- Keeps water and dust out of the encoder and the open brake bore at the tail of a carrier's drive motor.
- Datum: the brake's end face on the motor's axis.
- Brake: 92 mm outside diameter. An O-ring, 85 x 2, lies in a groove in its end face and needs a flat face against it.
- Three M4 threads in the brake on a 72 mm circle, at 90°, 210° and 330°.
- Inside: an encoder of 42 mm diameter, 20 mm tall.
- One cable leaves along the axis through an M12 gland, whose nut is 15 across flats and 4 thick.
- No load but vibration and splashed stones.
- Rain, mud and hosing down.
- 40 a year.

A round cup answers nearly everything here, and at 40 a year it is turned from a slug of 6061 and then drilled. A moulding would need a tool.

The cup is 24 mm deep with a 2.5 mm floor, which leaves 1.5 mm over the encoder. Its bore is 84 mm, so the rim covers the O-ring's groove from inside. Outside the ring a lip runs 3 mm over the brake with 0.1 mm of clearance at the radius: it centres the cover, and its lead-in helps in fitting.

Three 4.5 mm holes in the floor take long M4 screws down to the brake. They pass inside the O-ring, so each needs a seal under its head.

The gland's 12.2 mm hole lies 31 mm off the axis, at 0°. There the nut's corners clear the encoder by 1.3 mm and the wall by about 2 mm, and the nearest screw is 18 mm away.

The part in build123d (millimetres):

```python
"""Encoder cover."""

import math
from functools import cache
from build123d import *

LEAD_IN = 0.5
BRAKE_PCD = 72
BRAKE_D = 92
O_RING_D = 85
COVER_L, COVER_WALL, COVER_LIP, COVER_GLAND_X = 24, 2.5, 3, 31


def polar(r, angle, x=0, y=0):
    return x + r * math.cos(math.radians(angle)), y + r * math.sin(math.radians(angle))


def half_section(*points, both=False):
    """The section (radius, z) of a round piece; both: mirrored about z = 0."""
    with BuildSketch(Plane.XZ) as section:
        Polygon(*points, *([(r, -z) for r, z in reversed(points)] if both else []), align=None)
    return section.sketch


COVER_SCREWS = [polar(BRAKE_PCD / 2, a) for a in range(90, 360, 120)]


@cache
def make_encoder_cover():
    """Shuts in the encoder and the brake's bore; its lip centres on the brake, and its rim presses the O-ring."""
    bore, lip, floor = O_RING_D / 2 - 0.5, BRAKE_D / 2 + 0.1, COVER_WALL - COVER_L
    with BuildPart() as cover:
        revolve(half_section((0, -COVER_L), (bore + COVER_WALL - 1, -COVER_L), (bore + COVER_WALL, 1 - COVER_L), (bore + COVER_WALL, -6), (lip + COVER_WALL, -3), (lip + COVER_WALL, COVER_LIP),
                             (lip + LEAD_IN, COVER_LIP), (lip, COVER_LIP - LEAD_IN), (lip, 0), (bore, 0), (bore, floor), (0, floor)), Axis.Z)
        with Locations(*((x, y, floor) for x, y in COVER_SCREWS)):
            Hole(2.25, 5)
        with Locations((COVER_GLAND_X, 0, floor)):
            Hole(6.1, 5)  # M12 gland
    return cover.part


result = make_encoder_cover()
```
